- Free-running front wheel of a small toy dog that steers by its driven rear wheels. In a turn this wheel must slide sideways, so a low friction matters more than grip: about 0.25 on smooth floors.
- Axle: steel, 3 mm, knurled over its middle 8 mm. It turns with the wheel, and its centre is 25 mm above the floor.
- The paw round it leaves a slot 12.4 mm wide and 52 mm in diameter; its axle bearings begin 6.3 mm from the wheel's middle plane.
- Load: about 2.4 N standing, plus knocks from play.
- Indoors, with dust and hair. 200,000 a year.

A tyre would grip and stop the dog from turning, so the wheel's own material is the tread. Acetal is hard, slides well on smooth floors and wears slowly.

The axle height fixes the diameter at 50 mm. The hub is 12 mm long, which leaves 0.3 mm to the bearing at each end, and it alone touches the paw. The rim is 11 mm wide and stays clear of the slot's walls.

The bore is 2.92 mm, so the wheel is pressed onto the 3 mm axle and the knurl bites into it. No key is needed where no torque is driven.

Rim 2 mm, web 1.5 mm: for 2.4 N that is ample, and the thin, even section cools quickly. The mould parts in the middle plane. Each side has 24 shallow tread notches, 0.5 mm deep, set half a pitch apart from the other side's; they run out at the edge and so draw without slides.

The part in build123d (millimetres):

```python
"""Front wheel. Hard and slippery, so that it skids when the rear wheels turn the dog."""

import math
from build123d import *

RIB_DRAFT = 0.6
CORNER_R = 0.8
TIGHT = 0.08  # interference of an acetal hub on its axle
WHEEL_R, WHEEL_HALF = 25, 6
AXLE_D = 3


def slope(angle):
    return math.tan(math.radians(angle))


def post(at, d, tip, root, draft=RIB_DRAFT):
    """A round boss, or the pin that forms a hole, along z: d across at its tip and growing to its root."""
    plane = Plane((*at, tip), x_dir=(0.8, 0.6, 0), z_dir=(0, 0, 1 if root > tip else -1))
    length = abs(root - tip)
    return Solid.make_cone(d / 2, d / 2 + length * slope(draft), length, plane) if draft else Solid.make_cylinder(d / 2, length, plane)


def hole(at, d, z0, z1):
    return post(at, d, z0, z1, 0)


def rib(x0, x1, y0, y1, tip, root, draft=RIB_DRAFT):
    """A rib, or the blade that forms a pocket, along z: the rectangle is its tip, and it grows to its root."""
    (x0, x1), (y0, y1) = sorted((x0, x1)), sorted((y0, y1))
    rims = [Wire.make_polygon([(x0 - g, y0 - g, z), (x1 + g, y0 - g, z), (x1 + g, y1 + g, z), (x0 - g, y1 + g, z)]) for g, z in ((0, tip), (abs(root - tip) * slope(draft), root))]
    sides = [Face(Wire.make_polygon([a.position_at(0), a.position_at(1), b.position_at(1), b.position_at(0)])) for a, b in zip(rims[0].edges(), rims[1].edges())]
    return Solid(Shell([*sides, *map(Face, rims)])).fix()


def turned(points):
    """A body of revolution about z through (radius, z) points; a third number rounds that corner."""
    with BuildPart() as body:
        with BuildSketch(Plane.XZ) as section:
            with BuildLine():
                Polyline([p[:2] for p in points], close=True)
            make_face()
            for r, z, radius in (p for p in points if len(p) > 2 and p[2] > 0.15):
                fillet(min(section.vertices(), key=lambda v: math.hypot(v.X - r, v.Y - z)), radius)
        revolve(axis=Axis.Z)
    return body.part.solid().rotate(Axis.Z, 37)


def cut(*shapes):
    add(list(shapes), mode=Mode.SUBTRACT)


TREADS = 24
TYRE_T = 2


def wheel_disc(r, rim, half):
    inside = r - rim
    return turned([(0, -WHEEL_HALF), (2.9, -WHEEL_HALF), (3, -0.75, CORNER_R), (inside, -0.75, CORNER_R), (inside + 0.1, -half), (r - 0.06, -half), (r, 0),
                   (r - 0.06, half), (inside + 0.1, half), (inside, 0.75, CORNER_R), (3, 0.75, CORNER_R), (2.9, WHEEL_HALF), (0, WHEEL_HALF)])


def treads():
    return [Rot(0, 0, 360 * (k + (way > 0) / 2) / TREADS) * rib(WHEEL_R - 0.5, WHEEL_R + 1, -0.6, 0.6, 1.2 * way, WHEEL_HALF * way, 1) for way in (1, -1) for k in range(TREADS)]


with BuildPart() as wheel:
    add(wheel_disc(WHEEL_R, TYRE_T, WHEEL_HALF - 0.5))
    cut(hole((0, 0), AXLE_D - TIGHT, -10, 10), *treads())

result = wheel.part
```
